Upper half of a food processor's lid: it covers the gears, holds the shafts' upper ends and has the chute for adding food. Heights are from the table; x runs from the jug's axis to the crank shaft.

- Lid floor: takes the rim inside radius 78.2 mm at height 93.6, and the chute's end, 40 mm along x by 57, at 86, its round back centred at (-38, 0) and its narrower front toward -y, all turned 4° anticlockwise about that centre, seen from above.
- Two gears, at (0, 0) and (25.5, 29.2): 12 mm stubs up to 113, shoulders at 101.5. Their rims rise to 109 and leave 19 mm free inside the smaller.
- Crank shaft, at (47, 0): 14.3 mm above a shoulder at 128; seal 14 x 20 x 3. The crank's hub starts at 143.5.
- Egg cup: hangs in the chute, 40 mm across at its mouth.

The chute's mouth must be at least 100 mm above a blade at 30. A jam presses the crank shaft sideways with 150 N. The floor joint is permanent and watertight. Washed at 60 °C. 100,000 a year.

The dome is an ABS moulding with a 2.2 mm wall, made in a two-plate mould and welded to the floor by ultrasound along its rim and the chute's end.

Both gear bearings hang from the roof and reach down inside the gears' rims to 101.9 mm, which saves height and leaves 0.4 mm of end float. They are about 16 mm across, and a thin rib ties them together.

The crank's boss holds a sleeve nearly 12 mm long under the seal. The jam load gives 150 / (14.3 × 11.6) = 0.9 MPa there, which is light for a greased plastic bearing. The boss ends at 143, just under the hub.

The chute's mouth is at 132.5 mm, 102 mm above the blade. It is about 41 mm wide and 58 mm long, round at the back for the egg cup. Its 2 mm wall is drafted 3°, so the cavity's steel can run down through it.

The part in CadQuery (millimetres):

```python
"""Dome."""

from math import acos, cos, degrees, radians, sin, sqrt, tan
import cadquery as cq

WALL, RIB, DRAFT, PLAY, FLOAT = 2.2, 1.6, 0.6, 0.3, 0.4
FLOOR_Z = 84
FLOOR_T = 2
FLANGE_Z = 93.6
DOME_R, DOME_Z = 78, 126.5
DOME = [(76.7, 104), (70, 114.5), (52, 122)]  # radius, height
SCOOP, SCOOP_R, SCOOP_AT = [(30, 125.3), (70, 117.7)], 139, (171, -77)  # the shallow field in front: its floor, and its bevelled edge's radius and centre
CRANK_X, BOSS_R, BOSS_TOP_R, BOSS_Z = 47, 23, 13, 143
BOSS_SHOULDER_Z, BOSS_ROUND, ROOT_Z = 133, 24, 108
FEED_X, FEED_TURN, FEED_R, FEED_Z = -38, 4, 22.7, 132.5
FEED_SIDE, FEED_CORNER_Y, FEED_FRONT = 10, -34, -39.5
FEED_WALL, FEED_DRAFT = 2, 3
NECK_SEAL = (14, 20, 3)
MODULE = 1.25
FACE = 10
WEB = 2.5
INPUT_T = 41
PINION_T = 17
WHEEL_T = 40
SPINDLE_T = 22
HIGH_Z = 99
JOURNAL_D = 12
NECK_Z = 128
FLOOR_TOP = FLOOR_Z + FLOOR_T
FIRST, SECOND = MODULE * (INPUT_T + PINION_T) / 2, MODULE * (WHEEL_T + SPINDLE_T) / 2  # centre distances
COMPOUND_ANGLE = degrees(acos((CRANK_X**2 + SECOND**2 - FIRST**2) / (2 * CRANK_X * SECOND)))


def polar(r, angle):
    return r * cos(radians(angle)), r * sin(radians(angle))


def lean(height, angle=DRAFT):
    return height * tan(radians(angle))


COMPOUND = polar(SECOND, COMPOUND_ANGLE)
NECK_D = NECK_SEAL[0] + 2 * lean(BOSS_Z - NECK_Z)


def peg(d, root, tip, draft=DRAFT, at=(0, 0)):
    """A round boss or hole of diameter d at the height root, drafted toward the height tip."""
    height = abs(tip - root)
    cone = cq.Solid.makeCone(
        d / 2, d / 2 - lean(height, draft), height, cq.Vector(*at, root), cq.Vector(0, 0, tip - root)
    )
    return cq.Workplane(obj=cone)


def feed_outline(grow):
    """The feed chute's mouth: round at the back, narrower in front."""
    y = FEED_CORNER_Y
    back_x, back_y = polar(FEED_R, -FEED_SIDE)
    x = back_x - lean(back_y - y, FEED_SIDE)
    mouth = (
        cq.Sketch()
        .arc((back_x, back_y), (0.0, FEED_R), (-back_x, back_y))
        .segment((-x, y))
        .arc((0.0, FEED_FRONT), (x, y))
        .close()
        .assemble()
        .vertices("<Y")
        .fillet(7)
        .reset()
    )
    return cq.Workplane("XY").add(mouth.wires().val()).toPending().offset2D(grow)


def chute(grow, root, tip, draft):
    """The feed chute's mouth, grown at the height root and drafted toward the height tip."""
    return (
        feed_outline(grow)
        .extrude(tip - root, taper=draft)
        .rotate((0, 0, 0), (0, 0, 1), FEED_TURN)
        .translate((FEED_X, 0, root))
    )


def dome_body(inset):
    """Crown and crank boss, so far inside the dome's skin."""
    shoulder = (BOSS_R - 0.6 - inset, BOSS_SHOULDER_Z - inset / 2)
    top = (BOSS_TOP_R + 0.5 - inset / 2, BOSS_Z - inset)
    profile = (
        cq.Sketch()
        .polygon([(0, ROOT_Z), (BOSS_R - inset, ROOT_Z), shoulder, top, (0, BOSS_Z - inset), (0, ROOT_Z)])
        .vertices(cq.selectors.NearestToPointSelector((*shoulder, 0)))
        .fillet(BOSS_ROUND - inset)
        .reset()
        .vertices(cq.selectors.NearestToPointSelector((*top, 0)))
        .fillet(2)
        .reset()
    )
    boss = cq.Workplane("XZ").placeSketch(profile).revolve(360, (0, 0, 0), (0, 1, 0))

    scoop = (
        cq.Workplane("XZ")
        .polyline([(r, z - inset) for r, z in SCOOP] + [(SCOOP[1][0], DOME_Z + 1), (SCOOP[0][0], DOME_Z + 1)])
        .close()
        .revolve(360, (0, 0, 0), (0, 1, 0))
        .intersect(peg(2 * (SCOOP_R + sqrt(2) * inset), DOME_Z + 1, ROOT_Z, 45, at=polar(*SCOOP_AT)))
    )

    skin = cq.Edge.makeSpline(
        [cq.Vector(*p) for p in [(DOME_R, FLANGE_Z), *DOME, (0, DOME_Z)]],
        tangents=[cq.Vector(-0.04, 1), cq.Vector(-1, 0)],
        scale=False,
    )
    points = []
    for k in range(9):
        p, t = skin.positionAt(k / 8), skin.tangentAt(k / 8)
        points.append(cq.Vector(p.x - t.y * inset, p.y + t.x * inset))
    points[0].y, points[-1].x = FLANGE_Z, 0
    body = (
        cq.Workplane("XZ")
        .spline(points, tangents=[skin.tangentAt(0), skin.tangentAt(1)], scale=False)
        .lineTo(0, FLANGE_Z)
        .close()
        .revolve(360, (0, 0, 0), (0, 1, 0))
        .union(boss.translate((CRANK_X, 0, 0)))
    )
    # the seam between crown and boss is the only edge that is neither level nor in the plane y = 0
    return (
        body.edges()
        .filter(lambda e: e.BoundingBox().ylen > 1 and e.BoundingBox().zlen > 0.1)
        .fillet(1.2 + inset)
        .cut(scoop)
    )


def make_dome():
    # a rib ties the two upper bearings together
    x0, x1 = JOURNAL_D / 2 + 1, DOME_R - 16
    inner = (
        cq.Workplane("XY", origin=(0, 0, DOME_Z))
        .center((x0 + x1) / 2, 0)
        .rect(x1 - x0, 1.4)
        .extrude(HIGH_Z + FACE + 1.5 - DOME_Z, taper=DRAFT)
        .rotate((0, 0, 0), (0, 0, 1), COMPOUND_ANGLE)
    )
    # upper bearings
    bearings = [(0, 0), COMPOUND]
    for at in bearings:
        inner = inner.union(peg(JOURNAL_D + PLAY + 2 * RIB + 0.6, DOME_Z, HIGH_Z + WEB + FLOAT, at=at))
    for at in bearings:
        inner = inner.cut(peg(JOURNAL_D + PLAY, HIGH_Z + WEB + FLOAT, DOME_Z, at=at))
    # the input shaft's sleeve, under its seal
    crank = (CRANK_X, 0)
    inner = inner.union(
        peg(NECK_SEAL[1] + 2 * RIB + 0.4, BOSS_Z, BOSS_Z - NECK_SEAL[2] - FLOOR_T, at=crank)
    ).union(peg(NECK_D + PLAY + 4.2, BOSS_Z, NECK_Z + FLOAT, at=crank))

    room = dome_body(WALL).cut(inner)

    # the feed chute rises from the crown, with a rounded root
    dome = (
        dome_body(0)
        .union(chute(lean(FEED_Z - ROOT_Z, 1), ROOT_Z, FEED_Z, 1))
        .edges(cq.selectors.BoxSelector((-64, -42, 105), (-13, 26, 130), boundingbox=True))
        .fillet(1)
    )
    dome = (
        dome.cut(room)
        .union(chute(-lean(2, FEED_DRAFT), FEED_Z - 2, FLOOR_TOP, FEED_DRAFT))
        .cut(chute(-FEED_WALL, FEED_Z, FLOOR_TOP, FEED_DRAFT))
        .cut(peg(NECK_D + PLAY, NECK_Z, BOSS_Z, at=crank))
    )
    # the seat of a rotary shaft seal; it grips, so it has no draft
    seat = (
        cq.Workplane("XY", origin=(CRANK_X, 0, BOSS_Z - NECK_SEAL[2]))
        .circle(NECK_SEAL[1] / 2)
        .extrude(NECK_SEAL[2])
    )
    return dome.cut(seat)


result = make_dome()
```
